A spout sleeve turns by hand on a fixed brass column, through 90°, on two equal rings, one at each end. The column's journals are 41 mm across and the sleeve's end bores 44 mm, at least 5 mm deep. The lower journal ends 0.8 mm short of its ring's upper end. Each ring also carries the sleeve endwise: its shoulder must keep the sleeve's end 1.5 mm off the neighbouring part, inside a recess 45.8 mm across. With the rings' middles 101 mm apart, 50 N at the spout's end, 245 mm out, presses each sideways with 121 N. Splashes and grease reach them. Two go into each faucet, so 120,000 are needed a year.

Slow turning against brass under a light load is a job for plain acetal. The sleeve presses only on the 4.5 mm beyond the flange, and the lower journal backs 3.7 mm of that: 121 N / (41 × 3.7 mm) = 0.80 MPa, still light for acetal.

The ring is a thin sleeve with a flange. It leaves 0.1 mm of radial clearance on the journal and about as much in the bore, which makes the wall 1.3 mm. It is 6 mm long, of which the 1.5 mm flange sets the sleeve's distance. The flange is 45.4 mm across and so stays clear of the recess.

It comes from a simple two-plate mould, with slight draft inside and out. The gate sits on a flat cut 0.5 mm into the flange's edge, so its remnant can't rub on the recess. The same piece serves at both ends, turned over.

The model, in OpenSCAD:

```openscad
// Bearing ring.

$fn = 256;

SLEEVE_BORE = 22;
JOURNAL_R = 20.5;
RING_R = 22.7;
RING_FLANGE = 1.5;
RING_FLAT = 22.2;
RING_H = 6;

bore = JOURNAL_R + 0.1;
outer = SLEEVE_BORE - 0.1;
eps = 0.01;

module ring() {
    rotate_extrude()
        polygon([
            [bore + 0.06, 0],
            [RING_R, 0],
            [RING_R, RING_FLANGE],
            [outer, RING_FLANGE],
            [outer - 0.05, RING_H],
            [bore, RING_H],
        ]);
}

// keeps the gate's vestige off the recess round the flange
module flat() {
    translate([RING_FLAT, -18 / 2, -eps])
        cube([25 - RING_FLAT, 18, RING_FLANGE + 2 * eps]);
}

difference() {
    ring();
    flat();
}
```
